Three AA cells of 23 g each lie behind an opening in the back of a toy, and a cover must keep children out and survive drops from 850 mm with the cells inside. Measured from the middle of the opening's lower edge, the recess is 47.4 mm wide and 59.4 high with 1.5 mm corners, and has a ledge all round. Its lower wall has two slots centred 12 mm either side, 7.6 wide and 2 deep, which run from the ledge's level 2.9 mm inward; above them the ledge is cut back 1.6 mm. A screw boss stands 61.8 mm up, in a round pocket of 9 mm. The screw has a 2.2 mm thread and a shank waisted to 1.5 for 7.5 mm under its head; EN IEC 62115 wants it to stay with the cover. We need 200,000 a year.

One screw and two tabs close the opening, so only one fastener has to be kept captive. The door is an ABS moulding, a 1.8 mm plate of 46.9 × 58.9 mm, which leaves 0.25 mm all round in the recess.

At the foot, two tabs 7 mm wide step inward and reach 1.6 mm past the recess edge into the slots. Their tips are bevelled so that the door can be tilted in. At the top, a round ear of 8.5 mm carries the screw.

The hole in the ear is 1.8 mm. The 2.2 mm thread is driven through it once, after which the 1.5 mm waist hangs free and the thread can't fall back out.

In a drop the cells bring 0.069 × 9.81 × 0.85 = 0.58 J, part of which lands on the tabs. They are the weak spot and should be dropped on first shots.

The part in build123d (millimetres):

```python
"""Battery door. Y points up and Z into the toy; the middle of the recess's lower edge, at the ledge's level, is at (0, 35.1, -21.5)."""

from build123d import *

WALL = 1.8
PILOT_D = 1.8
BAY_Y = 64.8
BAY_W = 44.8
BAY_L = 56
DOOR_Z = -21.5
LEDGE = (1.3, 1.7)
DOOR_SCREW, DOOR_EAR_D, DOOR_PLAY, TAB_X, TAB_W, TAB_L = (0, 96.9), 9, 0.25, 12, 7, 1.6
DOOR = (BAY_W + 2 * LEDGE[0], BAY_L + 2 * LEDGE[1])
DOOR_FOOT = BAY_Y - DOOR[1] / 2

with BuildPart() as door:
    with BuildSketch(Plane.XY.offset(DOOR_Z)):
        with Locations((0, BAY_Y)):
            RectangleRounded(DOOR[0] - 2 * DOOR_PLAY, DOOR[1] - 2 * DOOR_PLAY, 1.5)
        with Locations(DOOR_SCREW):
            Circle(DOOR_EAR_D / 2 - DOOR_PLAY)
            Circle(PILOT_D / 2, mode=Mode.SUBTRACT)  # the screw is driven through once, and then hangs in it by its waist
    extrude(amount=-WALL)
    for x in (-TAB_X, TAB_X):
        with BuildSketch(Plane.YZ.offset(x)):
            with Locations((DOOR_FOOT, DOOR_Z)):
                Polygon((1.3, 0), (1.3, 1.3), (0.3 - TAB_L, 1.3), (-TAB_L, 0.9), (-TAB_L, 0.4), (DOOR_PLAY, 0), align=None)
        extrude(amount=TAB_W / 2, both=True)

result = door.part
```
